This shaft carries a micro servo's arm and turns its position sensor. Heights z from the case's underside, mm.
- Arm: 15-tooth spline, 3.9 over the teeth, root 3.3, top at z 19.2, M2 screw 3 long. Case top: 16.6.
- Bush: bore 4.00, z 15.75 to 16.4; allow 0.1 end float below it.
- Ball bearing: bore 1.5, inner ring Ø2.15, z 10 to 12; takes downward thrust.
- Driving pinion: 11 teeth, module 0.2, 25° flanks, shift +0.2, 3.9 away, z 14.15 to 15.65; backlash 0.012. Beneath it, on the same axis, turn Ø5.64 wheels up to z 14.15.
- Sensor: D hole Ø1.5, flat 0.435 from the axis, z 7.5 to 9.6.
- Stop: a bay in the frame, z 11.85 to 12.8, outer radius 3.15, walls of anodised aluminium from radius 2.1 outward; it admits a 1.1 wide stop and halts it at ±75°.
- Stall: 0.177 N m, with 29.5 N from the rod near neutral and up to 59 N at ±60°.
- 20,000 a year; some dew.

Spline, wheel and stop share the full torque, so they are one piece. Stainless 420 resists dew and can be hardened. Metal injection moulding forms the spline, the teeth and the lug together; the M2 thread is then cut, and both journals, their shoulders and the flat are ground after hardening. Moulding holds about ±0.5 %, or ±0.014 on the wheel's pitch radius of 2.8. That shifts the backlash by 2 × 0.014 × tan 25° = 0.013, which is all of the 0.012, so the wheels are roll tested and matched with their pinions.

The wheel has 2 × 3.9/0.2 − 11 = 28 teeth and is 1.4 thick. It ends 0.1 below the bush, which sets the float. Above it the journal is 3.99, and the spline's grooves run out just over the case.

Below the wheel there remain bending, the sensor's drag and, at the stops, the torque that the lug brings in. Even if the neck took all of that at a stall, it would see 16 × 177/(π × 1.9³) = 131 MPa in shear, which is little for hardened 420. The neck can shrink to 1.9, which clears the neighbouring wheels by 0.13 and stands on the inner ring alone. The tail is 1.495, to slide into the bearing. Its flat lies 0.45 from the axis, 0.015 tight in the sensor.

The stop lug reaches 2.6 from the axis and hangs down to z 12.1. It points the same way as the flat, which ties the sensor's range to the stops.

The part in FreeCAD (millimetres):

```python
"""Output shaft. z = 0 is the top face of its wheel."""

import math
import FreeCAD as App
import Part
from FreeCAD import Vector

CASE_H = 16.6
EDGE, FINE_EDGE = 0.1, 0.05  # small chamfers, radii and gaps of the shaft; the finer one is for the ends of the spline


class Mesh:
    def __init__(self, module, pinion, wheel, shift, face, backlash):
        self.module, self.pinion, self.wheel = module, pinion, wheel
        self.shift, self.face, self.backlash = shift, face, backlash


MESH_A = Mesh(0.15, 11, 34, 0.15, 0.3, 0.025)  # motor pinion to gear A
MESH_B = Mesh(0.15, 12, 36, 0.2, 0.3, 0.025)  # A to B
MESH_C = Mesh(0.15, 12, 36, 0.2, 0.35, 0.02)  # B to C
MESH_D = Mesh(0.15, 12, 36, 0.2, 0.75, 0.012)  # C to D
MESH_OUT = Mesh(0.2, 11, 28, 0.2, 1.4, 0.012)  # D to the wheel of the output shaft
PRESSURE_ANGLE, ROOT_FILLET = 25, 0.3  # stout teeth, for 63 N in the last mesh; the fillet is in modules
WHEEL_GAP, OUTPUT_GAP = 0.15, 0.1  # between wheels that overlap; under the output wheel, which floats only upward
DECK_Z = 11.85
WHEEL_A_Z = DECK_Z + WHEEL_GAP  # A and B stand on shims, on two bosses of the deck; C stands on A, and D on B
WHEEL_B_Z = WHEEL_A_Z + MESH_A.face + WHEEL_GAP
WHEEL_C_Z = WHEEL_B_Z + MESH_B.face + WHEEL_GAP
WHEEL_D_Z = WHEEL_C_Z + MESH_C.face + WHEEL_GAP
OUTPUT_WHEEL_Z = WHEEL_D_Z + MESH_D.face + OUTPUT_GAP
TOP_D_Z = OUTPUT_WHEEL_Z + MESH_OUT.face
SPLINE_D, SPLINE_TEETH, SPLINE_TOP_Z = 3.9, 15, 19.2  # the 4 mm, 15-tooth servo spline
SPLINE_ROOT_D, SPLINE_LAND, SPLINE_GAP = 3.3, 0.16, 0.14
SPLINE_LEAD, SPLINE_RUN_OUT = 0.45, 0.3  # the teeth taper to their roots at the top, and their grooves run out on the journal
ARM_SCREW_D = 2
ARM_TAP_DRILL, ARM_TAP_DEPTH, ARM_DRILL_DEPTH = 1.6, 3.1, 3.8
BUSH_BORE = 4
JOURNAL_PLAY = 0.01
JOURNAL_D = BUSH_BORE - JOURNAL_PLAY
BEARING_BORE = 1.5
BEARING_W = 2
BEARING_Z = 10
BEARING_TOP_Z = BEARING_Z + BEARING_W
NECK_D, NECK_R = 1.9, 0.1  # passes wheels B and D, and stands on the inner ring; it shares the torque only at the stops
TAIL_D, TAIL_Z = BEARING_BORE - 0.005, 7.9  # slides into the bearing
TAIL_FLAT, TAIL_LEAD = 0.45, 0.3  # turns the sensor
LUG_R = 2.6
LUG_W = 1.1
LUG_Z = BEARING_TOP_Z + EDGE
SENSOR_Z = 9.7  # the sensor's seat against the frame, under the bearing
ORIGIN, Z_AXIS = Vector(0, 0, 0), Vector(0, 0, 1)


def polar(radius, degrees):
    return Vector(radius * math.cos(math.radians(degrees)), radius * math.sin(math.radians(degrees)), 0)


def upright(*points):
    """A polyline through the points (x, z) of the XZ plane."""
    return Part.makePolygon([Vector(x, 0, z) for x, z in points])


def gear_outline(module, teeth, shift, backlash):
    """Involute teeth with rounded roots, the first one on +x."""
    pressure = math.radians(PRESSURE_ANGLE)
    pitch = module * teeth / 2
    base, tip, root = pitch * math.cos(pressure), pitch + module * (1 + shift), pitch - module * (1.25 - shift)
    foot = max(base, root + ROOT_FILLET * module)
    space = module * (math.pi / 2 - 2 * shift * math.tan(pressure)) + backlash / 2

    def flank(radius):
        angle = math.acos(min(base / radius, 1))
        return polar(radius, math.degrees(space / (2 * pitch) - math.tan(pressure) + pressure + math.tan(angle) - angle))

    # the rounded corner at the root
    radius = ROOT_FILLET * module
    corner = flank(root)
    across = Vector(0, -1, 0)
    along = (flank(foot) - corner).normalize()
    half_angle = across.getAngle(along) / 2
    start = corner + across * (radius / math.tan(half_angle))
    end = corner + along * (radius / math.tan(half_angle))
    middle = corner + (across + along).normalize() * (radius / math.sin(half_angle) - radius)

    # one gap on +x, and the tip of the tooth after it
    side = [
        Part.Arc(start, middle, end).toShape(),
        Part.LineSegment(end, flank(foot)).toShape(),
        Part.Arc(flank(foot), flank((foot + tip) / 2), flank(tip)).toShape(),
    ]
    other_side = [edge.mirror(ORIGIN, Vector(0, 1, 0)) for edge in reversed(side)]
    bottom = Part.LineSegment(Vector(start.x, -start.y, 0), start).toShape()
    tip_angle = math.degrees(math.atan2(flank(tip).y, flank(tip).x))
    land = Part.Arc(flank(tip), polar(tip, 180 / teeth), polar(tip, 360 / teeth - tip_angle)).toShape()
    edges = other_side + [bottom] + side + [land]
    return Part.Face(Part.Wire([
        edge.rotated(ORIGIN, Z_AXIS, (i + 0.5) * 360 / teeth) for i in range(teeth) for edge in edges]))


def wheel_outline(mesh):
    return gear_outline(mesh.module, mesh.wheel, -mesh.shift, mesh.backlash)


top, collar, wheel, lug, shoulder, flat, tail = (
    z - TOP_D_Z for z in (SPLINE_TOP_Z, CASE_H + EDGE, OUTPUT_WHEEL_Z, LUG_Z, BEARING_TOP_Z, SENSOR_Z + EDGE, TAIL_Z))
teeth = wheel_outline(MESH_OUT)
half = SPLINE_D / 2 * math.sin(math.pi / SPLINE_TEETH) - SPLINE_LAND / 2
depth = (SPLINE_D - SPLINE_ROOT_D) / 2

# the spline, whose grooves run out on the journal
spline = Part.Face(upright(
    (0, collar), (SPLINE_D / 2, collar), (SPLINE_D / 2, top - SPLINE_LEAD),
    (SPLINE_ROOT_D / 2 + FINE_EDGE, top), (0, top), (0, collar))).revolve(ORIGIN, Z_AXIS, 360)
groove_points = [Vector(SPLINE_ROOT_D / 2 + x, y, collar) for x, y in (
    (0, -SPLINE_GAP / 2), (depth, -half), (depth + EDGE, -half),
    (depth + EDGE, half), (depth, half), (0, SPLINE_GAP / 2))]
groove = Part.Face(Part.makePolygon(groove_points + groove_points[:1])).extrude(Vector(0, 0, top))
shaft = spline.cut([groove.rotated(ORIGIN, Z_AXIS, i * 360 / SPLINE_TEETH) for i in range(SPLINE_TEETH)])

# journal, neck and tail
section = upright(
    (NECK_D / 2 + NECK_R, wheel), (JOURNAL_D / 2, wheel), (JOURNAL_D / 2, collar),
    (SPLINE_ROOT_D / 2 - FINE_EDGE, collar + SPLINE_RUN_OUT), (0, collar + SPLINE_RUN_OUT),
    (0, tail), (TAIL_D / 2 - EDGE, tail), (TAIL_D / 2, tail + TAIL_LEAD), (TAIL_D / 2, shoulder),
    (NECK_D / 2, shoulder), (NECK_D / 2, wheel - NECK_R))
bend = NECK_R * (1 - math.sqrt(0.5))
neck_fillet = Part.Arc(
    Vector(NECK_D / 2, 0, wheel - NECK_R),
    Vector(NECK_D / 2 + bend, 0, wheel - bend),
    Vector(NECK_D / 2 + NECK_R, 0, wheel)).toShape()
journal = Part.Face(Part.Wire(section.Edges + [neck_fillet])).revolve(ORIGIN, Z_AXIS, 360)
shaft = shaft.fuse(journal).removeSplitter()

# the wheel, and the stop lug under it
shaft = shaft.fuse(teeth.extrude(Vector(0, 0, -MESH_OUT.face))).removeSplitter()
stop_lug = Part.makeBox(LUG_R, LUG_W, wheel - lug, Vector(0, -LUG_W / 2, lug))
stop_lug = stop_lug.makeFillet(EDGE, [
    e for e in stop_lug.Edges if e.BoundBox.ZLength > EDGE and e.CenterOfMass.x > LUG_R / 2])
shaft = shaft.fuse(stop_lug).removeSplitter()

# the sensor's flat with its lead-in, in line with the lug, and the thread of the arm screw
flat_cut = Part.Face(upright(
    (TAIL_FLAT - 2 * EDGE, tail), (TAIL_D, tail), (TAIL_D, flat), (TAIL_FLAT, flat),
    (TAIL_FLAT, tail + 2 * TAIL_LEAD), (TAIL_FLAT - 2 * EDGE, tail)))
flat_cut = flat_cut.translated(Vector(0, -TAIL_D, 0)).extrude(Vector(0, 2 * TAIL_D, 0))
shaft = shaft.cut(flat_cut)
shaft = shaft.cut(Part.makeCylinder(ARM_SCREW_D / 2, ARM_TAP_DEPTH, Vector(0, 0, top - ARM_TAP_DEPTH)))
shaft = shaft.cut(Part.makeCylinder(
    ARM_TAP_DRILL / 2, ARM_DRILL_DEPTH - ARM_TAP_DEPTH, Vector(0, 0, top - ARM_DRILL_DEPTH)))

result = shaft.removeSplitter()
Part.show(result)
```
